The mainspring of a small clockwork motor needs a fixed anchor for its outer end. Positions are along the part's axis from the middle of the motor.

- Two steel frame plates, 0.5 mm thick, have their inner faces at -6.7 and +6.7 mm. Each has a 1.3 mm hole for this part.
- The spring's end is a curl, 1.7 mm inside and 5 mm wide, lying between -6.4 and -1.4 mm. It slips on before the second plate goes on.
- An overwound spring pulls sideways with up to 66 N.
- Legs sweep close past the outer faces of both plates, so as little as possible may stand out there.
- The part must not fall out once the plates are joined.
- Lightly oiled, indoors.
- Yearly need: 50,000.

Held in both plates, the pillar is a beam and not a cantilever. I take the 66 N as one load at the middle of the curl, 3.05 mm from one plate's centre and 10.85 mm from the other's. The moment is 66 × 3.05 × 10.85 / 13.9 = 157 N mm. On a 1.6 mm body that is about 390 MPa, more than I would ask of soft C10C, so the pin is case-hardened after heading.

The body leaves the curl 0.1 mm of play. At each end it steps down to 1.2 mm for the plate's hole. The two shoulders are 13.3 mm apart, 0.1 mm less than the plates, so the pin is trapped without any riveting.

Overall length is 14.8 mm. Only the 0.2 mm lead-in chamfers stand beyond the plates, clear of the legs as far as possible, and they help the second plate on.

The part in FreeCAD (millimetres):

```python
"""Spring pillar. Stands in both plates, and anchors the mainspring."""

import FreeCAD as App
import Part
from FreeCAD import Vector

STEEL = 0.5
PLAY = 0.1
LEAD_IN = 0.2
FRAME_X = 6.7
PILLAR_D = 1.6
PILLAR_END_D = 1.2
PILLAR_X = FRAME_X + STEEL + LEAD_IN  # only its chamfers stand out of the plates, where the hips sweep past


def stepped(*steps):
    """Profile of a shaft from steps (diameter, from, to), with lead-in chamfers at both ends."""
    points = [(d / 2, 0, z) for d, *ends in steps for z in ends]
    (r0, _, z0), (r1, _, z1) = points[0], points[-1]
    return [(0, 0, z0), (r0 - LEAD_IN, 0, z0), (r0, 0, z0 + LEAD_IN), *points[1:-1], (r1, 0, z1 - LEAD_IN), (r1 - LEAD_IN, 0, z1), (0, 0, z1)]


def pillar_profile():
    shoulder = FRAME_X - PLAY / 2
    return stepped((PILLAR_END_D, -PILLAR_X, -shoulder), (PILLAR_D, -shoulder, shoulder), (PILLAR_END_D, shoulder, PILLAR_X))


profile = [Vector(*point) for point in pillar_profile()]
face = Part.Face(Part.makePolygon([*profile, profile[0]]))

result = face.revolve(Vector(0, 0, 0), Vector(0, 0, 1), 360)
Part.show(result)
```
